- The bare leg of a dancing toy: it joins body and foot, and is swung 13° each way, 1.65 times a second.
- Datum: hip axis; x outward, y up, thickness from the mid-plane.
- Hip pin: 3 mm steel, between faces 7.5 mm in front and 7.6 mm behind.
- Ankle pin: 2 mm steel at (15.5, −40). The foot tilts 15° each way. It has a 4.2 mm slot above the pin, and 4.2 mm between guides just over its floor, which lies 18.2 mm below the pin.
- Hip spring, behind the mid-plane from 2 to 7 mm: coil 8 mm inside, two upright legs 3.5 mm apart. They need something to grip below the drive pin at y 17.
- The thigh's slot is 4.8 mm wide; its stop rib meets the leg near (17.4, −17).
- A child pulls the ankle aside with 70 N. The body must not nod.
- 400,000 a year, half for each side.

The pull decides the material. Between the stop rib and the ankle it makes 70·23 = 1,610 N·mm. At the rib the leg is about 9.1 mm wide and 4 mm thick, with pockets, so that is about 32 MPa. Plain ABS yields at about 40 MPa, which leaves little for the pockets' sharp corners and for repeated pulls; glass-filled nylon has more than twice that strength.

Against nodding, the link is held long at both ends. Its hip hub is 14.8 mm, nearly the whole space between the faces, so 0.12 mm of play allows only 0.5°. At the foot a tongue runs on past the ankle pin to 0.2 mm above the floor, between the guides. Its end is an arc of 18 mm about the ankle, so that gap stays the same up to 8° of tilt; beyond, it only grows, to 0.33 mm at 15°.

A lug 3.5 mm wide, from 8.5 to 12 mm above the hip, fills the gap between the spring's legs. The hub is 7.5 mm across, so the coil fits over it.

Hub, lug and pockets are the same on both faces. Turned over, the link serves the other leg, and one tool makes all 400,000. The pockets leave a 2.8 mm web.

CAD program (CadQuery, mm):

```python
"""Leg link. About the hip, in the plane z = 0; x is the outside, y is up. Turned over, it serves the other side.
A long hub, and a tongue that reaches down to the sole, keep the body from pitching."""

import math
import cadquery as cq

WALL = 1.8
PLAY, FINE = 0.2, 0.12  # running fits between mouldings, and on the hip and ankle pins
HIP_X = 11
HIP_Z = 60
HIP_PIN = 3
HIP_HUB_D = 7.5
HIP_HUB_L = 14.8
ANKLE_X = 26.5
ANKLE_Z = 20
LEG_T = 4
LEG_W = 8.2
LEG_WEB = 2.8
LEG_LUG = (8.5, 12)
LEG_TONGUE = ANKLE_Z - WALL - PLAY
LEG_KNEE = (17.4, -17)
SAVER_GAP = 3.5
SHAFT_D = 2


def toward(at, angle, length):
    return at[0] + length * math.cos(math.radians(angle)), at[1] + length * math.sin(math.radians(angle))


def peg(*profile):
    """A round feature about the z axis, from its (diameter, z) corners."""
    corners = [(0, profile[0][1]), *[(d / 2, z) for d, z in profile], (0, profile[-1][1])]
    return cq.Workplane("XZ").polyline(corners).close().revolve(360, (0, 0, 0), (0, 1, 0))


def shaft_bore(d, length, lead=0.3):
    """A bore along z with a lead-in at each open end."""
    return peg((d + 2 * lead, 0), (d, lead), (d, length - lead), (d + 2 * lead, length))


ax, ay, w, lug = ANKLE_X - HIP_X, ANKLE_Z - HIP_Z, LEG_W / 2, SAVER_GAP / 2
tongue = [toward((ax, ay), angle, LEG_TONGUE) for angle in (-82, -90, -98)]
eye = [toward((0, 0), angle, 5.6) for angle in (225, 182.5, 140, 35)]
leg = (
    cq.Workplane("XY")
    .moveTo(ax + w, ay + 12)
    .lineTo(ax + w, ay)
    .lineTo(*tongue[0])
    .threePointArc(tongue[1], tongue[2])
    .lineTo(ax - w, ay)
    .lineTo(ax - w, ay + 10)
    .spline([(9.6, -22), (5.2, -13.4), eye[0]], tangents=[(0, 1), (-1, 0.9)], includeCurrent=True)
    .threePointArc(eye[1], eye[2])
    .lineTo(-lug - 0.6, LEG_LUG[1] + 0.4)
    .lineTo(lug + 0.6, LEG_LUG[1] + 0.4)
    .lineTo(*eye[3])
    .spline([(12.6, -7.6), LEG_KNEE, (ax + w, ay + 12)], tangents=[(0.65, -0.76), (0, -1)], includeCurrent=True)
    .close()
    .extrude(LEG_T / 2, both=True)
)

pockets = [[(ax - 2.7, ay + 5), (ax - 1, ay + 5), (ax - 1.2, ay + 11), (12.6, -21), (8.6, -11.6), (4.6, -6), (3, -7.6), (6.6, -12.6), (11, -21.4), (ax - 2.7, ay + 11)],
           [(ax + 0.8, ay + 5), (ax + 2.6, ay + 5), (ax + 2.5, ay + 14), (16, -17.4), (11.4, -8.6), (6.6, -2.4), (5.6, -4), (10, -10.8), (14.2, -20.4), (ax + 0.6, ay + 11)]]
for corners in pockets:
    pocket = cq.Workplane("XY").workplane(offset=LEG_WEB / 2).polyline(corners).close().extrude((LEG_T - LEG_WEB) / 2)
    leg = leg.cut(pocket).cut(pocket.mirror("XY"))

top = HIP_HUB_L / 2
hub = peg((HIP_HUB_D + 0.1, 1), (HIP_HUB_D - 0.04, top - 0.4), (HIP_HUB_D - 0.8, top))
saver_lug = (
    cq.Workplane("XY", origin=(0, sum(LEG_LUG) / 2, LEG_T / 2))
    .rect(2 * (lug + 0.03), LEG_LUG[1] - LEG_LUG[0])
    .extrude(top - LEG_T / 2, taper=0.55)
)
for feature in (hub, saver_lug):
    leg = leg.union(feature).union(feature.mirror("XY"))

result = (
    leg
    .cut(shaft_bore(HIP_PIN + FINE, HIP_HUB_L).translate((0, 0, -HIP_HUB_L / 2)))
    .cut(shaft_bore(SHAFT_D + FINE, LEG_T, 0.5).translate((ax, ay, -LEG_T / 2)))
)
```
